- Six of these hang a battery tray below a drone's frame plate.
- Distance to bridge: 78.5 mm, from the plate's underside to the tray's top. Both sheets are 2 mm thick with 4.5 mm holes.
- Below the tray, a standoff for the cargo rail sends an M4 stud up through the hole; it stands 6 mm above the tray.
- The battery guide's side wall runs 5 mm from the post's axis.
- Hanging load on all six: 9 kg of batteries and cargo, at 3 g in a landing, so 265 N. Sideways, 90 N.
- The tray must lie level, so that the batteries meet their sockets.
- 180 a year.

In tension each post has only 44 N, so sideways bending and the space decide its diameter. An 8 mm bar leaves 1 mm to the battery guide. With both ends clamped, 15 N sideways makes about 0.6 N m at each end. Over a threaded section with a modulus of 47 mm³ that is some 12 MPa, easy for 6061-T6.

I turn the post from bright bar, which needs no work on its outside. Both ends are faced to 78.5 mm, and since all six come from one setting, the tray lies level.

Each end has an M4 thread 10 mm deep, with the drill running on to 13 mm. The standoff's stud takes 6 mm of the lower one. A screw through the frame plate takes the upper one. Both ends are the same, so the post can't be fitted upside down.

The part in FreeCAD (millimetres):

```python
"""Tray post."""

import FreeCAD as App
import Part
from FreeCAD import Vector

ARM_Z = 300
ARM_H = 45
PLATE_T = 2
SADDLE_FLOOR = 3
LOWER_TOP = ARM_Z - ARM_H / 2 - SADDLE_FLOOR
LOWER_Z = LOWER_TOP - PLATE_T
RAIL_H = 11
RAIL_Z = 169
STANDOFF_H = 12
TRAY_Z = RAIL_Z + RAIL_H + STANDOFF_H
TRAY_TOP = TRAY_Z + PLATE_T
POST_D = 8
POST_THREAD = 10
POST_L = LOWER_Z - TRAY_TOP


def turned(profile):
    points = [Vector(x, 0, z) for x, z in profile]
    face = Part.Face(Part.makePolygon(points + points[:1]))
    return face.revolve(Vector(0, 0, 0), Vector(0, 0, 1), 360)


post = Part.makeCylinder(POST_D / 2, POST_L)
bore = turned([(0, 0), (2, 0), (2, POST_THREAD), (1.65, POST_THREAD), (1.65, POST_THREAD + 2), (0, POST_THREAD + 3)])
post = post.cut(bore)
post = post.cut(bore.mirror(Vector(0, 0, POST_L / 2), Vector(0, 0, 1)))

result = post
Part.show(result)
```
